On a camera drone each retracting leg turns on a fixed 8 mm steel pin. Along that pin there is an 11.2 mm gap between the leg's aluminium holder, which turns through 50°, and a fixed aluminium housing. Fill the gap so that the leg cannot slide along its pin. Both bores open out to 9 mm at their mouths. A moving link sweeps to within 8.9 mm of the pin's axis. The push along the pin is light, from setting down while drifting. Expect dust and no greasing. We need 800 a year.

The job is a plain sleeve that rubs on aluminium without grease. Acetal does that and does not scratch the anodising, so I turn and drill it from rod.

The length is 11.0 mm, which leaves 0.2 mm of play for the leg to turn freely. The bore is 8.2 mm, loose on the 8 mm pin, because the sleeve carries no radial load.

The outside is 12 mm. The neighbouring bores open to 9 mm, so each end bears on a ring 1.5 mm wide. At 6 mm radius it stays 2.9 mm clear of the moving link.

The part in build123d (millimetres):

```python
"""Leg spacer."""

from build123d import *

LEG_Y = -23.5
HOLDER_WIDE = 28.6
CHEEK_REAR = 19
LEG_PIN_D = 8
HOUSING_THICK = 17
CUT = Mode.SUBTRACT
HOLDER_REAR = LEG_Y + HOLDER_WIDE / 2
HOUSING_FRONT = CHEEK_REAR - HOUSING_THICK
d = LEG_PIN_D + 4
length = HOUSING_FRONT - HOLDER_REAR - 0.2
wall = 1.9

with BuildPart() as part:
    with BuildSketch():
        Circle(d / 2)
        Circle(d / 2 - wall, mode=CUT)
    extrude(amount=length)

result = part.part
```
